- Carries a large idler gear while letting another drive's shaft pass through its middle.
- Datum: outer face of a 12.7 mm steel wall.
- Passing shaft: 28 mm, turning, on the same axis; the wall's hole for it is 38 mm.
- Wall recess: 60 mm across, 2.5 mm deep. Four M6 threads on a 49 mm circle take M6 x 45 cap screws from outside.
- Gear: 28 mm wide, starting 1.2 mm off the wall, with a composite bush 60 x 65 x 30 centred in it.
- The gear must be held outward.
- Load: up to 9.2 kN radially, at the gear's middle.
- Motion: part of a turn at under 5 rpm, greased.
- 600 a year, for a dry indoor store.

The hole decides this part, not strength. A 38 mm bore gives the passing shaft 5 mm all round. The M6 screws then need a wall round it: at 11 mm thick, 6.6 mm holes leave 2.2 mm on either side. That makes the journal 60 mm.

Bending is small: 9.2 kN × 15.2 mm = 140 N m on this ring is 8 MPa. The bush sees 9,200/(60 × 30) = 5.1 MPa, which suits a composite bush at a few turns a minute.

I turn it from 42CrMo4 and drill the four holes. The foot sits 2.5 mm deep in the wall's recess, which centres it and takes the side load off the screws. A head 68 mm across and 3 mm thick begins 30.4 mm off the wall and keeps gear and bush on.

CAD program (CadQuery, mm):

```python
"""Hollow stud. Another drive's shaft passes through its bore; the wall's outer face is z = 0."""

import cadquery as cq

BUSH_L = 30
STUD_RECESS = 2.5
STUD_HEAD = 3
HOLLOW_D = 60
HOLLOW_BORE = 38
HOLLOW_PCD = 49
LARGE_BORE = 65
CLEAR = {3: 3.4, 4: 4.5, 5: 5.5, 6: 6.6, 8: 9, 10: 11, 12: 13.5}
LEAD = 0.5  # lead-in chamfer
RUN = 0.04

HOLLOW_JOURNAL = BUSH_L + 0.4

stud = (
    cq.Workplane("XY", origin=(0, 0, -STUD_RECESS))
    .circle((HOLLOW_D - RUN) / 2)
    .extrude(STUD_RECESS + HOLLOW_JOURNAL)
    .faces(">Z")
    .workplane(origin=(0, 0, 0))
    .circle((LARGE_BORE + 3) / 2)
    .extrude(STUD_HEAD)
    .faces(">Z")
    .workplane(origin=(0, 0, 0))
    .hole(HOLLOW_BORE)
    .faces("<Z or >Z")
    .edges()
    .chamfer(LEAD)
    .faces(">Z")
    .workplane(origin=(0, 0, 0))
    .polarArray(HOLLOW_PCD / 2, 45, 360, 4)
    .hole(CLEAR[6])
)

result = stud
```
